Two layers of 0.75 mm steel strap are joined in a hand tool by six Z-shaped slits, in two rows of three, whose shoulders lock against up to 8,000 N; this punch stands under the strap while two dies come down beside it with an estimated 26 kN. Its pocket in the foot is 48 mm long and 5 mm below the strap bed, with a locating shoulder 2 mm high, 5 mm behind the centreline, and two lifters 6.35 mm wide reach in from behind to 3.8 mm from the centreline, centred 14.5 and 42.5 mm from the pocket's left end. The dies' wavy lower edges have crests at 11, 25 and 39 mm from that end with 2 mm hollows between, and the crests travel from 5.1 mm above the bed to 0.8 mm below it; strap slides in sideways along the bed, and 2,000 replaceable punches a year are needed.

The punch must shear six locking shoulders without asking for the whole force at once. It is milled from high-speed steel M2 and hardened, since its edges do the cutting.

It is 10 mm wide and steps in by 1.8 mm on both sides at each crest, where the dies pass it furthest. The six shoulders bear on 6 x 1.8 x 0.75 = 8.1 mm², or 990 MPa at 8,000 N, so sample joints need pull tests. The first and third steps at the rear also make room for the lifters.

The crests lie 0.1, 0.3 and 0.5 mm below the bed: strap slides over them, and they shear in turn. In the valleys, about 2 mm deep, the dies stay some 3 mm away, so the strap remains whole between slits.

The base carries 26,000 / 306 = 85 MPa. Two M4 threads and a 3 mm dowel hole sit in the wide parts, with 3 mm of steel between each thread and the flanks instead of 1.2 mm.

CAD program (CadQuery, mm):

```python
"""Punch. x runs right from 14 mm left of the pocket's left end, y back from the centreline, z up from 14 mm below the strap bed."""

from math import cos, radians, tan
import cadquery as cq

BED = 14
PUNCH_POCKET = (14, 62, 9)
WAY = (15, 66)
CRESTS, HUMP_PITCH, HUMP_R, HUMP_SLOPE, PUNCH_X, PUNCH_TOP = (25, 39, 53), 14, 10, 30, (18, 59), 13.9
STAGGER = 0.2  # each crest of the punch is lower than the last, so that they shear in turn
NARROW = 3.2
WIDE = 5
DIE_EDGE = 11.5
PUNCH_SCREWS = (21.7, 49.7)
PUNCH_DOWEL = 35.7
DOWEL_D = 3


def humps(crest, stagger=0):
    """Side view of three humps, still sharp, that reach the height crest once they are rounded."""
    apex = crest + HUMP_R * (1 / cos(radians(HUMP_SLOPE)) - 1)
    valley = apex - HUMP_PITCH / 2 * tan(radians(HUMP_SLOPE))
    wave = [(CRESTS[0] - HUMP_PITCH / 2, valley)]
    for x in CRESTS:
        wave += [(x, apex), (x + HUMP_PITCH / 2, valley)]
    return [(x, z - stagger * (x - CRESTS[0]) / HUMP_PITCH) for x, z in wave]


def shear_line(side):
    """Plan of one row of Z-shaped slits: it is stepped inward from each crest to the valley on its right."""
    line = [(PUNCH_X[0], WIDE)]
    for x in CRESTS:
        back = x + HUMP_PITCH / 2
        line += [(x, WIDE), (x, NARROW), (back, NARROW), (back, WIDE)]
    return [(x, side * y) for x, y in [*line[:-2], (PUNCH_X[1], NARROW)]]


floor = PUNCH_POCKET[2]
valleys = [x + HUMP_PITCH / 2 for x in CRESTS[:-1]]

wave = (
    cq.Workplane("XZ")
    .polyline([*humps(PUNCH_TOP, STAGGER), (WAY[1], 0), (WAY[0], 0)])
    .close()
    .extrude(DIE_EDGE, both=True)
    .edges("|Y")
    .filter(lambda e: e.Center().z > PUNCH_TOP)
    .fillet(HUMP_R)
    .edges("|Y")
    .filter(lambda e: any(abs(e.Center().x - x) < 0.1 for x in valleys))
    .fillet(HUMP_R / 3)
)

punch = (
    cq.Workplane("XY", origin=(0, 0, floor))
    .polyline(shear_line(-1) + shear_line(1)[::-1])
    .close()
    .extrude(PUNCH_TOP + 1 - floor)
    .intersect(wave)
)

screws = cq.Workplane("XY", origin=(0, 0, floor)).pushPoints([(x, 0) for x in PUNCH_SCREWS]).circle(4 / 2).extrude(BED)
dowel = cq.Workplane("XY", origin=(PUNCH_DOWEL, 0, floor)).circle(DOWEL_D / 2).extrude(BED)

result = punch.cut(screws).cut(dowel)
```
